Each sprung drive wheel of an indoor robot slides up and down on two upright posts, with a coil spring round each. Design the post. Heights are from the top of the floor plate.

- Foot: a 5 mm steel floor plate with a 9 mm H7 hole, reached from below.
- Slide: sealed linear ball bushings for a 12 mm shaft.
- Spring: its top seat, of 6061-T6 aluminium with a 10.2 mm hole, is clamped at 159.5 mm by an M10 nut. With the wheel hanging, seat and washer on the free spring reach up to 181.5 mm, and the nut must start there by hand.
- Head: a deck whose underside is at 194 mm, with a 6 mm hole to steady the post.
- Load: the tyre pushes up with up to 210 N, 46 mm to one side of a pair of posts, and drags sideways with 125 N, 94 mm below the slide's middle.
- Indoor dust, no lubrication by the user.
- 40 a year.

The balls need a hard, ground track, so the post is hardened shaft, turned at its ends. Its shank is 12 h6 (11.989 to 12.000 mm), which such bushings run on and as ground shaft is sold. At 11.96 mm, 0.029 mm under the lower limit, the slide would have play and fewer balls would share the load. The load is 210 × 46 + 125 × 94 = 21.4 N m for the pair, 10.7 N m each. On 170 mm³ that is about 63 MPa.

A pilot of 8.96 × 4.5 mm centres the foot. It stays 0.5 mm short of the plate's underside, so the M6 screw from below pulls the shoulder down onto the plate. A second shoulder at 159.5 mm sets the spring's height, provided that the nut is tightened to no more than 8 N m, with thread locker. That gives about 4 kN, or 200 MPa on the 20 mm² where the seat meets the shoulder. The seat's aluminium yields at about 275 MPa, so the 45 N m that is usual for M10 would crush it.

The M10 thread runs up to 193 mm, 11.5 mm above the free spring's washer, so the nut catches before it has to press the spring. Flats 7 mm across at the thread's top take a spanner while screw and nut are turned. A 5.8 mm pin reaches into the deck with 0.2 mm of play, so the deck drops on easily.

The model, in build123d:

```python
"""Guide post."""

from functools import cache
from build123d import *

WASHERS = {4: (9, 4.3, 0.8), 5: (10, 5.3, 1), 6: (12, 6.4, 1.6), 10: (20, 10.5, 2), 12: (24, 13, 2.5)}  # ISO 7089
FLOOR_Z = 31
FLOOR_T = 5
DECK_Z = 230
FLOOR_TOP = FLOOR_Z + FLOOR_T
POST_D = 12  # h6, for the ball bushings
POST_PLAY = 0.04  # the pilot's, in the floor plate
BLOCK = (36, 124, 75)
BLOCK_Z = 56
SPRING_FITTED = 62
SPRING_Z = BLOCK_Z + BLOCK[2] + WASHERS[12][2]
POST_SHOULDER, POST_THREAD = SPRING_Z + SPRING_FITTED - FLOOR_TOP, 10
POST_STUD = DECK_Z - FLOOR_TOP - 1  # the thread ends 11.5 above the washer on a free spring
POST_PILOT, POST_TAP, POST_FLATS = (9, 4.5), 18, (7, 7)  # pilot: its hole in the floor plate, and length; flats: across, and length
POST_PIN, POST_PIN_PLAY = (6, 4.5), 0.2  # its hole in the deck, and length
POST_LENGTH = POST_STUD + POST_PIN[1]
SIDES = (1, -1)
UP = (Align.CENTER, Align.CENTER, Align.MIN)


def grid(width, length, *middles):
    """The corners of a rectangle round each middle; a pair if it has no width or no length."""
    corners = dict.fromkeys((x * width / 2 + 0, y * length / 2 + 0) for y in SIDES for x in SIDES)
    return [(mx + x, my + y) for mx, my in middles or [(0, 0)] for x, y in corners]


def turned(profile):
    """A profile of (radius, z) turned about z."""
    with BuildPart() as part:
        with BuildSketch(Plane.XZ):
            Polygon(*profile, align=None)
        revolve(axis=Axis.Z)
    return part.part


def post_foot_profile():
    """The pilot that stands in the floor plate."""
    pilot, length = (POST_PILOT[0] - POST_PLAY) / 2, POST_PILOT[1]
    return [(pilot - 0.4, -length), (pilot, 0.4 - length), (pilot, 0), (POST_D / 2, 0)]


def post_top_profile():
    """The spring seat's shoulder, the thread, and the pin that the deck steadies."""
    shank, thread, pin = POST_D / 2, POST_THREAD / 2, (POST_PIN[0] - POST_PIN_PLAY) / 2
    return [(shank, POST_SHOULDER - 0.3), (shank - 0.3, POST_SHOULDER), (thread, POST_SHOULDER), (thread, POST_STUD - 1), (thread - 1, POST_STUD),
            (pin, POST_STUD), (pin, POST_LENGTH - 1), (pin - 1, POST_LENGTH)]


@cache
def make_guide_post():
    """A spanner on the flats holds it while its screw and its nut are turned."""
    with BuildPart() as post:
        add(turned([(0, -POST_PILOT[1]), *post_foot_profile(), *post_top_profile(), (0, POST_LENGTH)]))
        with Locations((0, 0, -POST_PILOT[1])):
            Cylinder(3, POST_TAP, align=UP, mode=Mode.SUBTRACT)  # M6
        with Locations(*upright(grid(0, POST_FLATS[0] + POST_D), POST_STUD - POST_FLATS[1])):
            Box(POST_D, POST_D, POST_FLATS[1], align=UP, mode=Mode.SUBTRACT)
    return post.part


def upright(points, z):
    return [Pos(x, y, z) for x, y in points]


result = make_guide_post()
```
